Background: the turning drive of a robot sits in a round stand, and needs a lid that closes the gap between the stand's drum and the column above.

Requirements, with heights from the top of the stand's deck:
- It rests on four posts 20 mm high at ±135 mm by ±135 mm, each with an M6 screw.
- The column's turntable sweeps overhead, 26 mm up.
- In the middle, stop pins reach out to a radius of 108 mm and must stay free.
- The drum has an inside radius of 348.2 mm and ends 65 mm below the deck. Its two halves are held to the lid by six M4 screws from outside, 60° apart, two of them midway between posts, and 77 mm below the deck. Nobody can reach behind them.
- It is in full view, and gets wiped and knocked.
- 5 a year, indoors.

A round shell nearly 700 mm across, five times a year, suits spinning: one former, and no press tool. I use 2 mm 5052, which forms well, and powder coat it.

The crown is flat out to a radius of 215 mm, so all four posts bear on flat metal. From there an arc of 200 mm runs into one of 62 mm and then into a straight lip. These easy curves let the sheet flow without a sharp corner.

The lip is 348 mm in outside radius, 0.2 mm inside the drum, and overlaps it by 25 mm. Its six holes of 5.4 mm take press-in nuts, since no hand can hold a loose one. The crown's top lies 22 mm above the deck, 4 mm under the turntable. A centre hole of 220 mm clears the stop pins by 2 mm.

The model, in CadQuery:

```python
"""Skirt dome. Drawn as it is spun, crown down: z = 0 is the face that rests on the posts, 20 mm above the deck, and +z points down to the floor once it is fitted."""

import math
import cadquery as cq


def polar(r, angle, centre=(0, 0)):
    return centre[0] + r * math.cos(math.radians(angle)), centre[1] + r * math.sin(math.radians(angle))


def grid(xs, ys):
    return [(x, y) for x in xs for y in ys]


def both(*values):
    return [side * v for v in values for side in (-1, 1)]


CLEAR = {3: 3.4, 4: 4.5, 5: 5.5, 6: 6.6, 8: 9, 10: 11}
CLINCH = {4: (7.9, 5.4), 5: (8.7, 6.4)}  # self-clinching nut: body, shank
BASE = 700
BASE_T = 12
LEG_LENGTH = 355
DECK_T = 20
DECK_TOP = BASE_T + LEG_LENGTH + DECK_T
DOME_POST, DOME_POSTS = 20, grid(both(135), both(135))
SKIRT_R, SKIRT_T, DOME_FLAT, DOME_R, DOME_DROP, DOME_HOLE = 346, 2, 215, 200, 110, 220
DRUM_SCREW_Z, DRUM_SCREWS = 310, (-60, 0, 60)


def dome_line(grow):
    """Ends and middles of the skirt dome's two arcs, from its crown, and the end of its lip."""
    knuckle = 2 * (SKIRT_R - DOME_FLAT - DOME_R / 2)
    centre = polar(DOME_R - knuckle, -60, (DOME_FLAT, DOME_R))
    crown = [polar(DOME_R + grow, a, (DOME_FLAT, DOME_R)) for a in (-90, -75, -60)]
    return [(DOME_HOLE / 2, -grow), *crown, *(polar(knuckle + grow, a, centre) for a in (-30, 0)), (SKIRT_R + grow, DOME_DROP)]


inner, outer = dome_line(0), dome_line(SKIRT_T)
dome = (
    cq.Workplane("XZ")
    .moveTo(*inner[0])
    .lineTo(*inner[1])
    .threePointArc(inner[2], inner[3])
    .threePointArc(inner[4], inner[5])
    .lineTo(*inner[6])
    .lineTo(*outer[6])
    .lineTo(*outer[5])
    .threePointArc(outer[4], outer[3])
    .threePointArc(outer[2], outer[1])
    .lineTo(*outer[0])
    .close()
    .revolve(360, (0, 0, 0), (0, 1, 0))
)
dome = dome.cut(cq.Workplane("XY").pushPoints(DOME_POSTS).circle(CLEAR[6] / 2).extrude(200, both=True))

drum_screw = (
    cq.Workplane("YZ")
    .center(0, DECK_TOP + DOME_POST - DRUM_SCREW_Z)
    .circle(CLINCH[4][1] / 2)
    .extrude(BASE, both=True)
)
for angle in DRUM_SCREWS:
    dome = dome.cut(drum_screw.rotate((0, 0, 0), (0, 0, 1), angle))

result = dome
```
